After welding, each flail rotor of a mower is balanced in two planes. The rotor weighs 25 kg and turns at 3,200 rpm. Grade G16 leaves 0.6 kg mm at each end. Two of these pieces per end must correct anything from nothing to 3 kg mm, without a stock of different sizes. They sit on a steel tube 88.9 mm across, in a strip 20 mm wide between welded lugs, and must fit at any angle round it. Chaff and stones strike them. Four per rotor make 1,200 a year.

Two equal weights cover the whole range: set opposite they cancel, and set side by side round the tube they add up. So one shape is enough, and the fitter only chooses angles.

The piece is a 50 degree sector of 8 mm S235 plate, from the tube's radius of 44.45 out to 58 mm. It weighs 38 g with its centre at 50 mm, which is 1.9 kg mm. Side by side, their centres are 50 degrees apart, so the pair gives 2 x 1.9 x cos 25 = 3.4 kg mm.

In the 20 mm strip, 8 mm of thickness leaves 6 on each side for the weld. At speed one weight pulls with only 0.038 x 0.05 x 336² = 215 N. Laser cutting gives the inner arc that seats on the tube.

The part in build123d (millimetres):

```python
"""Balance weight."""

import math
from build123d import *

LEFT, RIGHT = -1, 1
SIDES = (LEFT, RIGHT)
ROTOR_D = 88.9
WEIGHT_R = 58
WEIGHT_ARC = 50
LUG_T = 8


def turned(point, angle, about=(0, 0)):
    """A point (x, z) of the side view, turned about +y."""
    c, s, x, z = math.cos(math.radians(angle)), math.sin(math.radians(angle)), point[0] - about[0], point[1] - about[1]
    return about[0] + x * c + z * s, about[1] - x * s + z * c


def rounded(points, closed=True):
    """Lines through the points; a third number rounds that corner."""
    spots, edges, ends = [Vector(p[0], p[1]) for p in points], [], []
    for k, (p, here) in enumerate(zip(points, spots)):
        if len(p) > 2 and p[2]:
            back, on = (spots[k - 1] - here).normalized(), (spots[(k + 1) % len(spots)] - here).normalized()
            half = math.acos(back.dot(on)) / 2
            a, b = here + back * (p[2] / math.tan(half)), here + on * (p[2] / math.tan(half))
            ends.append((a, b, Edge.make_three_point_arc(a, here + (back + on).normalized() * (p[2] / math.sin(half) - p[2]), b)))
        else:
            ends.append((here, here, None))
    for k, (_, b, arc) in enumerate(ends):
        edges += [arc] if arc else []
        following = ends[(k + 1) % len(ends)][0]
        if (closed or k + 1 < len(ends)) and (following - b).length > 1e-6:
            edges.append(Edge.make_line(b, following))
    return edges


def outline(points):
    """The face inside the points."""
    area = sum(a[0] * b[1] - a[1] * b[0] for a, b in zip(points, points[1:] + points[:1]))
    return Face(Wire(rounded(points if area > 0 else points[::-1])))


def side_view(y=0):
    """A sketch plane at y whose axes are x and z; an extrusion from it runs toward -y."""
    return Plane.XZ.offset(-y)


with BuildPart() as weight:  # about the rotor's axis, pointing down
    with BuildSketch(side_view()):
        add(outline([(0, 0), *[turned((0, -2 * WEIGHT_R), s * WEIGHT_ARC / 2) for s in SIDES]]))
        Circle(WEIGHT_R, mode=Mode.INTERSECT)
        Circle(ROTOR_D / 2, mode=Mode.SUBTRACT)
    extrude(amount=LUG_T / 2, both=True)

result = weight.part
```
